- Cover for a round pan in which a robot's cable ribbon winds. It keeps the ribbon down, keeps other cables out, and turns with the pan.
- Datum: the pan's axis and the top of its rim.
- Pan: 151 mm outside, 2 mm wall. A clamp inside, level with the rim, offers M3 threads at radius 66.7 mm, at 30° and 42°.
- Seven lines of up to 4 mm leave the pan upward at radius 71 mm, spread from 54° to 72°.
- Three of them cross the cover and are held by a clip with one M4 x 8 screw. Clip and washer take up 3.4 mm of its length.
- Under the middle, a hub that doesn't turn, 76 mm across, reaches to 0.5 mm below the rim. In its 36 mm opening, lines that don't turn reach to 1 mm below the rim.
- Room: a 154 mm cast bore round it, and motors 5 mm above the rim.
- Light load: three cables. Clean room.
- 300 a year.

A flat disc of 151 mm, the pan's own diameter, covers the rim and stays 1.5 mm clear of the cast bore. It is laser-cut from 5052 sheet, then drilled, countersunk and tapped.

The sheet is 3 mm thick. That leaves 2 mm under the motors, where 5 mm would touch them. It gives the clip's M4 thread about four turns and takes the M3 countersinks, which are 1.7 mm deep. Flush heads leave nothing for the cables on top to catch on.

A notch with round ends lets the seven lines up. It reaches in to radius 67.5 mm, 1.5 mm past the thickest line, and tumbling rounds its edges.

The clip's thread lies exactly on the axis. The screw's tip comes 1.6 mm through, below the top of the still lines in the middle. Further out it would sweep across them at every turn.

CAD program (build123d, mm):

```python
"""Wrap lid. Keeps the ribbon down, and the lines that cross the lid off it; they come up through its notch."""

import math
from build123d import *

UP = (0, 0, 1)
DOWN = (0, 0, -1)
STANDING = (Align.CENTER, Align.CENTER, Align.MIN)


def swung(x, y, angle):
    c, s = math.cos(math.radians(angle)), math.sin(math.radians(angle))
    return x * c - y * s, x * s + y * c


def level(points, z):
    return [(x, y, z) for x, y in points]


CLEAR = {2.5: 2.9, 3: 3.4, 4: 4.5, 5: 5.5, 6: 6.6}
COUNTERSINK = 2.24  # ISO 10642 head, in thread diameters
PAN_R = 75.5
PAN_WALL = 2
PAN_LID_T = 3
RIBBON_T = 4
RIBBON_GRIP = 0.2
RIBBON_END = 45
RIBBON_R = PAN_R - PAN_WALL - RIBBON_T / 2
SHOE_T, SHOE_ARC, PAN_NOTCH = 6, 18, (16, 22)  # the notch's width and angle
SHOE_R = RIBBON_R + RIBBON_GRIP - (RIBBON_T + SHOE_T) / 2
SHOE_SCREWS = [swung(SHOE_R, 0, RIBBON_END - back) for back in (3, SHOE_ARC - 3)]
PAN_CLIP = (0, 0)


def drill(d, depth, mouths, way=DOWN):
    with Locations(*[Plane(mouth, z_dir=way) for mouth in mouths]):
        Cylinder(d / 2, depth, align=STANDING, mode=Mode.SUBTRACT)


def countersink(m, depth, mouths, way=DOWN):
    drill(CLEAR[m], depth, mouths, way)
    with Locations(*[Plane(mouth, z_dir=way) for mouth in mouths]):
        Cone(COUNTERSINK * m / 2, m / 2, (COUNTERSINK - 1) * m / 2, align=STANDING, mode=Mode.SUBTRACT)


def layer(sketch, z0, z1, mode=Mode.ADD):
    extrude(Pos(0, 0, z0) * sketch, amount=z1 - z0, dir=UP, mode=mode)


def disc(r, *centres):
    with BuildSketch() as sketch:
        with Locations(*centres or [(0, 0)]):
            Circle(r)
    return sketch.sketch


def arc_slot(r, start, arc, width, centre=(0, 0)):
    with BuildSketch() as sketch:
        with BuildLine(mode=Mode.PRIVATE):
            middle = CenterArc(centre, r, start, arc)
        SlotArc(middle, width)
    return sketch.sketch


width, arc = PAN_NOTCH
with BuildPart() as part:
    layer(disc(PAN_R), 0, PAN_LID_T)
    layer(arc_slot(PAN_R, RIBBON_END + SHOE_ARC / 3, arc, width), 0, PAN_LID_T, Mode.SUBTRACT)
    countersink(3, PAN_LID_T, level(SHOE_SCREWS, PAN_LID_T))
    drill(4, PAN_LID_T, level([PAN_CLIP], PAN_LID_T))

result = part.part
```
